A toy blaster has a yellow barrel under a black cowl, made as two halves. Design the right half. In mm from the blaster's hub axis: x to the muzzle, y up, z right from the seam.

- The barrel is a rounded arch, exponent 3 to 3.4, cut off below y 1 and outside x −11 to 51. The whole arch's y range and height: 0 to 27.6 and 10.1 at x −12; −2 to 27.8 and 10.5 at x 20; −4 to 28.1 and 11.1 at x 38; 0 to 26.6 and 10.3 at x 52.
- Holes of 2.3 in it at (−6, 18) and (46, 15).
- A round hub, 25 across, stands at the origin and must stay free.
- Two 4 mm tubes on the barrel must show: y 15.6, x 8 to 24.5, and y 20.4, x 4 to 27.5.
- A carrying handle on top, shared with the left half.
- Handling loads only; no paint; 100,000 a year.

Black on yellow without paint means a separate shell, here moulded in ABS in a two-plate tool.

Its inside follows the barrel with 0.1 mm to spare, and the wall is 1.8 mm. Two pegs of 2.15 mm reach 1.8 mm below the inner face into the barrel's holes, and hold the cowl in place while it is cemented.

The side outline does the rest of the work. Its lower edge arches over the hub. Its upper edge dips to y 13 between x 9 and 24, so both tubes lie in the open: the lower one reaches down to y 13.6. What remains there is a band that alone joins the rear part to the front, as the handle's front foot ends over the barrel. After draft the band is 7.5 mm high from x 12.4 to 24. Its narrowest place is a neck near x 8, between the hub's arch and the corner of the dip, which is 2.1 mm wide, more than the wall. With the dip's corners at (8.5, 12) and (24, 12), only 1.0 mm would be left there, and the cowl could snap before it is cemented.

The handle is a bar that rises to y 37.5, with an opening under it. Each half carries 4 mm of its thickness, and the seam runs down its middle, so it needs no slide. Three ribs, a scribed line and a round boss are surface detail.

The model, in build123d:

```python
"""Cowl right."""

import math
from bisect import bisect
from functools import cache
from itertools import accumulate
from build123d import *

def oblong(x0, x1, y0, y1, radius=0):
    return [(x0, y0, radius), (x1, y0, radius), (x1, y1, radius), (x0, y1, radius)]


WALL = 1.5
DRAFT, FINE = 1, 0.6  # degrees on walls; on ribs, bosses and pins
TALL = 70  # higher than any shell
PLAY = 0.1  # a side, between mouldings
SCRIBE, SCRIBE_FLANK = 0.3, 35  # depth of a panel line, and the slope of its flanks
WELL = 5.6
DOWEL = 2.2
COWL = [(-26, 12, 29, 8, 3), (-12, -2, 29.5, 12, 3.4), (20, -4, 29.7, 12.4, 3.4), (38, -6, 30, 13, 3.4), (52, -2, 28.5, 12.2, 3), (63, 5, 25, 9, 2.6)]
COWL_SIDE = [(-24.5, 26.5), (-24.5, 35), (-7, 35), (-4.5, 27), (9, 13, 1), (24, 13, 1), (33, 26), (35, 35), (62, 35),
    (62, 23.5), (43, 1.5, 10), (33, -2.5, 6), (27, 5), (12.4, 5), (8, 11, 6), (0, 13.6, 10), (-8, 11)]
HANDLE = [(-19, 26), (-9, 37.5, 8), (9, 37.5, 12), (22, 26), (17, 26), (7.5, 34.3, 9), (-7.5, 34.3, 5), (-14.5, 26)]
COWL_LINE = [(-13.5, 26), (-9.5, 20.5), (-4.5, 20.5), (-0.5, 15)]
COWL_RIVET, HOOD_RIBS, COWL_PEGS = (34.5, 7), (38.5, 43, 47.5), [(-6, 18), (46, 15)]
BLASTER_SCREWS = [(-16, 5, 0, 6.5), (40, 13, 0, 8.5)]


def tan(degrees):
    return math.tan(math.radians(degrees))


def outline(points, z=0, inset=0):
    """A closed wire at height z through corners (x, y) or (x, y, radius), drawn in by inset."""
    spots = [Vector(p[0], p[1], z) for p in points]
    way = math.copysign(1, sum(a.cross(b).Z for a, b in zip(spots, spots[1:] + spots[:1])))
    corners = []
    for k, p in enumerate(spots):
        a, b = (p - spots[k - 1]).normalized(), (spots[(k + 1) % len(spots)] - p).normalized()
        turn, along = a.cross(b).Z, 1 + a.dot(b)
        p = p + Vector(0, 0, way).cross(a + b) * (inset / along)
        radius = max(points[k][2] - inset * math.copysign(1, turn * way), 0.2) if points[k][2:] and points[k][2] else 0
        reach = radius * abs(turn) / along
        corners.append([p - a * reach, p + (b - a).normalized() * (math.hypot(radius, reach) - radius), p + b * reach] if radius else [p])
    edges = []
    for corner, following in zip(corners, corners[1:] + corners[:1]):
        edges += [Edge.make_three_point_arc(*corner)] if corner[1:] else []
        edges.append(Edge.make_line(corner[-1], following[0]))
    return Wire(edges)


def pad(points, z0, z1, draft=DRAFT, bevel=0, inset=0, blend=0):
    """An outline extruded from z0 to z1. It narrows upward by draft (widens, if negative); its top edge has a bevel or a blend."""
    levels = [(z0, 0), (z1 - bevel, 0), (z1, bevel)] if bevel else [(z0, 0), (z1, 0)]
    solid = Solid.make_loft([outline(points, z, inset + more + (z - z0) * tan(draft)) for z, more in levels], ruled=True)
    return solid.fillet(blend, solid.faces().sort_by(Axis.Z)[-1].edges()) if blend else solid


def post(x, y, d, z0, z1, draft=FINE):
    plane, top = Plane((x, y, z0)).rotated((0, 0, 37)), d / 2 - (z1 - z0) * tan(draft)
    return Solid.make_cone(d / 2, top, z1 - z0, plane) if draft else Solid.make_cylinder(d / 2, z1 - z0, plane)


def stud(x, y, d, z0, z1, blend=None):
    """A post with a blended top edge; without a blend named, a rivet's dome."""
    solid = post(x, y, d + 2 * (z1 - z0) * tan(DRAFT), z0, z1, DRAFT)
    return solid.fillet(blend or 0.44 * d, solid.faces().sort_by(Axis.Z)[-1].edges())


def row_at(rows, x):
    """(y0, y1, top, n) at x, on curves that pass through the rows and never overshoot them."""
    x = min(max(x, rows[0][0]), rows[-1][0])
    k = min(bisect([r[0] for r in rows], x), len(rows) - 1) - 1
    rates = [[(v - u) / (b[0] - a[0]) for u, v in zip(a[1:], b[1:])] for a, b in zip(rows, rows[1:])]
    slopes = [rates[0], *([2 * p * q / (p + q) if p * q > 0 else 0 for p, q in zip(a, b)] for a, b in zip(rates, rates[1:])), rates[-1]]
    h = rows[k + 1][0] - rows[k][0]
    t = (x - rows[k][0]) / h
    return [(1 + 2 * t) * (1 - t) ** 2 * a + t * (1 - t) ** 2 * h * p + t * t * (3 - 2 * t) * b + t * t * (t - 1) * h * q
            for a, b, p, q in zip(rows[k][1:], rows[k + 1][1:], slopes[k], slopes[k + 1])]


def section(x, y0, y1, top, n, lean, tilt=0):
    """An arch across x, from just under the parting to top. n: 2 an ellipse, 3 full, 6 nearly square. Its sides lean in, and its plane tilts."""
    y, half, high = (y0 + y1) / 2, (y1 - y0) / 2, top + 0.5
    lean = min(lean * high, 0.5 * half)
    turns = [k * math.pi / 200 for k in range(201)]
    rise = [math.sin(t) ** (2 / n) if 0 < k < 200 else 0 for k, t in enumerate(turns)]
    fine = [((half - lean * r) * math.copysign(abs(math.cos(t)) ** (2 / n), math.cos(t)), high * r) for t, r in zip(turns, rise)]
    run = [0, *accumulate(math.dist(a, b) for a, b in zip(fine, fine[1:]))]
    spots = [(bisect(run, s := run[-1] * k / 16) - 1, s) for k in range(1, 16)]
    points = [fine[0], *([a + (b - a) * (s - run[i]) / (run[i + 1] - run[i]) for a, b in zip(fine[i], fine[i + 1])] for i, s in spots), fine[-1]]
    points = [Vector(x + tilt * h, y + v, h - 0.5) for v, h in points]
    ways = [Vector(way * high * tilt, -lean, way * high).normalized() * (run[-1] / 16) for way in (1, -1)]
    return Wire([Edge.make_spline(points, ways, parameters=list(range(17)), scale=False), Edge.make_line(points[-1], points[0])])


def body(rows, wall=0, past=(False, False), count=14):
    """A smooth half body along x through rows (x, y0, y1, top, n). With wall, the room inside it, which runs past the ends named."""
    x0, x1 = rows[0][0] + (-1 if past[0] else wall), rows[-1][0] - (-1 if past[1] else wall)

    def inside(x):
        near = [(row_at(rows, x + wall * t / 4), wall * math.sqrt(1 - t * t / 16)) for t in (range(-4, 5) if wall else [0])]
        return x, max(r[0] + w for r, w in near), min(r[1] - w for r, w in near), min(r[2] - w for r, w in near), row_at(rows, x)[3]

    fine = [r for k in range(121) if (r := inside(x0 + (x1 - x0) * k / 120))[2] - r[1] > 2 and r[3] > 0.8]
    run = [0, *accumulate(math.hypot(b[0] - a[0], max(abs(v - u) for u, v in zip(a[1:4], b[1:4]))) for a, b in zip(fine, fine[1:]))]
    spots = [(min(bisect(run, s := run[-1] * k / (count - 1)), len(run) - 1) - 1, s) for k in range(count)]
    even = [inside(fine[i][0] + (fine[i + 1][0] - fine[i][0]) * (s - run[i]) / (run[i + 1] - run[i])) for i, s in spots]
    tilts = [tan(DRAFT) * (1 - 2 * (r[0] - x0) / (x1 - x0)) for r in even]
    return Solid.make_loft([section(*r, tan(1.5 * DRAFT), tilt) for r, tilt in zip(even, tilts)])


def surface(rows, x, y):
    """How high a body is at (x, y)."""
    y0, y1, top, n = row_at(rows, x)
    return top * (1 - abs((2 * y - y0 - y1) / (y1 - y0)) ** n) ** (1 / n)


def band(rows, x, wide, high):
    """A raised band round a body."""
    arches = []
    for along, out, tilt in ((-0.5, -0.4, 1), (-0.25, high, 1), (0.25, high, -1), (0.5, -0.4, -1)):
        y0, y1, top, n = row_at(rows, x + along * wide)
        arches.append(section(x + along * wide, y0 - out, y1 + out, top + out, n, tan(1.5 * DRAFT), tilt * min(tan(DRAFT), wide / top / 6)))
    return Solid.make_loft(arches, ruled=True)


def scribed(solid, points, straight=False):
    """A fine V groove in a solid's top, along a smooth line through points (x, y), or from corner to corner."""
    if straight:
        points = [points[0], *(tuple(Vector(a) + (Vector(b) - Vector(a)) * k / 3)[:2] for a, b in zip(points, points[1:]) for k in (1, 2, 3))]
    hits = [max(solid.find_intersection_points(Axis((x, y, 0), (0, 0, 1))), key=lambda hit: hit[0].Z) for x, y in points]
    sections = []
    for k, (at, out) in enumerate(hits):
        across = (hits[min(k + 1, len(hits) - 1)][0] - hits[max(k - 1, 0)][0]).cross(out).normalized() * (2 * SCRIBE / tan(SCRIBE_FLANK))
        sections.append(Wire.make_polygon([at - out * SCRIBE, at + out * SCRIBE + across, at + out * SCRIBE - across]))
    return Solid.make_loft(sections, ruled=straight)


def parting():
    """The core's steel under the parting plane."""
    return Solid.make_box(400, 400, 60, Plane((-200, -200, -60)))


def stock():
    """Plastic under the parting plane, from which pockets in the core form spigots, pegs and lugs."""
    return Solid.make_box(380, 380, 55, Plane((-190, -190, -55.2)))


def hollowed(skin, core, *slides):
    with BuildPart() as shell:
        add(skin)
        add(core, mode=Mode.SUBTRACT)
        for slide in slides:
            add(slide, mode=Mode.SUBTRACT)
    return shell.part


@cache
def cowl(right):
    gap, hood = WALL + 0.4 - PLAY, body(COWL, count=10)
    with BuildPart() as skin:
        add([hood - scribed(hood, COWL_LINE, True), *(band(COWL, x, 3.6, 1) & pad(oblong(30, 60, 17, 40), -2, 20) for x in HOOD_RIBS)])
        add(pad(COWL_SIDE, -2, 20), mode=Mode.INTERSECT)
        add([pad(HANDLE, -1, 4, bevel=0.6), stud(*COWL_RIVET, 9.5, 11, 15.4, 3.6), stock()])
        if not right:  # over the blaster's front screw
            add(post(*BLASTER_SCREWS[1][:2], WELL, 5, 20, -FINE), mode=Mode.SUBTRACT)
    with BuildPart() as core:
        add([parting(), body([(x, y0 + gap, y1 - gap, top - gap, n) for x, y0, y1, top, n in COWL], count=10), post(*COWL_RIVET, 5, 5, 13)])
        add([post(x, y, DOWEL - 0.05, surface(COWL, x, y) - gap - 1.8, TALL, -FINE) for x, y in COWL_PEGS], mode=Mode.SUBTRACT)
    return skin.part, core.part


result = hollowed(*cowl(True))
```
